- Needed: a seat that carries a satellite antenna with a compass on top of a drone's mast. 200 a year.
- Datum: the upper end of the mast rod, x toward the nose.
- Rod: 5 mm, with a flat 2 mm from the axis on the tail side over its last 8 mm.
- Antenna: a 50 mm disc of 27 g. Its flat underside, 42 mm across, lies 4 mm above the rod's end.
- Under the antenna, a boss 4.2 mm (x) × 7.2 mm, 2 mm high, sits at x = 6.5 mm. The lead leaves through it, and its plug, about 6.5 × 3.3 mm, must pass the seat.
- A 3 mm peg, 2 mm high, sits at x = -12 mm.
- The compass must face ahead, and nothing magnetic may be near it.
- Sun, dew and rotor vibration. Keep it light, since it sits at the mast's tip.

A flat-sided bore, an oblong slot and a dish in one small piece would take several machining set-ups. Printed in PA12 it comes out whole. It weighs about 4 g and does not disturb the compass.

The top is a 34 mm disc with a 1.5 mm rim, for the antenna to be stuck to. It narrows in a cone to an 8 mm neck, which saves weight at the mast's tip. The total height is 12 mm: 8 mm over the rod and 4 mm above its end.

The bore is 5.3 mm with a matching flat, which alone sets the heading only roughly: with its play the seat can still turn up to 14° either way. Epoxy holds the seat on the rod, and while it sets the seat is kept pushed toward the nose, so that the two flats lie together and the compass faces ahead. A 4.5 × 7.5 mm slot runs right through: it keys the boss and passes the plug, and leaves 1.6 mm of wall to the bore. A 3.3 mm hole, 2.3 mm deep, takes the peg. Each fit has 0.3 mm of play for the printed surface.

The model, in build123d:

```python
"""Antenna seat. The origin is the neck's lower end, 8 mm below the rod's upper end; x points toward the nose, z up."""

from build123d import *

ROD_D = 5
ROD_FLAT, ROD_FLATS = 2, (15, 8)  # the flats' distance from the rod's axis, and their lengths at its lower and upper ends; the seat goes on the upper one
DISH_D, DISH_NECK_D, DISH_H, DISH_RIM, DISH_NECK_H, DISH_SOCKET = 34, 8, 12, 1.5, 3, ROD_FLATS[1]
DISH_PLAY = 0.3
BOSS_X, BOSS, PEG_X, PEG_D, KEY_H = 6.5, (4.2, 7.2), -12, 3, 2

with BuildPart() as seat:
    with BuildSketch(Plane.XZ):
        Polygon((0, 0), (DISH_NECK_D / 2, 0), (DISH_NECK_D / 2, DISH_NECK_H), (DISH_D / 2, DISH_H - DISH_RIM), (DISH_D / 2, DISH_H), (0, DISH_H), align=None)
    revolve(axis=Axis.Z)
    with BuildSketch():
        Circle((ROD_D + DISH_PLAY) / 2)
        with Locations((-ROD_FLAT - DISH_PLAY / 2, 0)):
            Rectangle(ROD_D, ROD_D, align=(Align.MAX, Align.CENTER), mode=Mode.SUBTRACT)
    extrude(amount=DISH_SOCKET, mode=Mode.SUBTRACT)
    with BuildSketch():
        with Locations((BOSS_X, 0)):
            RectangleRounded(BOSS[0] + DISH_PLAY, BOSS[1] + DISH_PLAY, 1)
    extrude(amount=DISH_H, mode=Mode.SUBTRACT)
    with Locations((PEG_X, 0, DISH_H)):
        Hole((PEG_D + DISH_PLAY) / 2, KEY_H + DISH_PLAY)

result = seat.part
```
